The battery of an outdoor robot is changed through a bulged door at its rear. The door's upper edge has to be rain-tight against the flat deck above it.

Measured from the centreline and from the wall behind the door, the edge has its outside corners at ±101, 2 mm and ±82, 48 mm. It is 3 mm thick and runs along the front and both sides; the side toward the wall is open. The deck's underside is 2 mm above it. Foam 3 mm thick already lies on the wall, and your seal must join it at both ends.

The door slides in horizontally toward the wall, and is then screwed on. Expect splashes, -20 to +50 °C, and a battery change now and then. We need 300 a year.

The gap is flat and constant, so a flat piece of closed-cell foam will do, cut on a steel-rule die. At 3 mm thick it is squeezed by a third in the 2 mm gap, which closes it without pushing the door down hard.

It is a U that follows the door's edge. I make it 6 mm wide: 3 mm over the edge itself, 1 mm beyond it outside and 2 mm inside, so that a door screwed on slightly askew still lands on foam. The fourth side stays open, as the door has no edge there. Both ends stop 3 mm from the wall and butt against the foam on it.

The foam is self-adhesive and goes on the deck. There it stays clean while the door lies on the ground, and the adhesive holds it as the door slides in underneath.

The part in FreeCAD (millimetres):

```python
"""Door top seal, drawn in its place on the robot.

x = 0 is the centreline. The wall behind the door is at y = -277, with the door toward -y; the deck's underside is at z = 335."""

import math

import FreeCAD as App
import Part
from FreeCAD import Vector

FOAM_T, FOAM_GAP = 3, 2  # closed-cell foam seals are drawn free, in a gap that squeezes them by a third
TUB_HALF = 102
TUB_TOP = 335
TUB_END = 272
WALL_T = 5
DOOR_TOP, DOOR_FACE, DOOR_T = TUB_TOP - FOAM_GAP, ((1, -325, 334), (1, -296, 170)), 3

DOOR_SEAT = -TUB_END - WALL_T


def door_outline(wall, by):
    """The door's front and sides just below its top, inset by the wall and then widened, from back left to back right."""
    (_, y0, z0), (_, y1, z1) = DOOR_FACE
    lean = (y1 - y0) / (z1 - z0)
    front = y0 + lean * (DOOR_TOP - 1 - z0) + wall * math.hypot(1, lean) - by
    back = DOOR_SEAT - FOAM_T
    # each side runs in plan from (TUB_HALF, DOOR_SEAT) to (83, -322)
    slope = (TUB_HALF - 83) / (DOOR_SEAT + 322)

    def half(y):
        return TUB_HALF + slope * (y - DOOR_SEAT) + (by - wall) * math.hypot(1, slope)

    return [
        Vector(-half(back), back, TUB_TOP),
        Vector(-half(front), front, TUB_TOP),
        Vector(half(front), front, TUB_TOP),
        Vector(half(back), back, TUB_TOP),
    ]


rim, room = door_outline(0, 1), door_outline(DOOR_T, -2)
points = rim + room[::-1]
seal = Part.Face(Part.makePolygon(points + points[:1])).extrude(Vector(0, 0, -FOAM_T))

result = seal
Part.show(result)
```
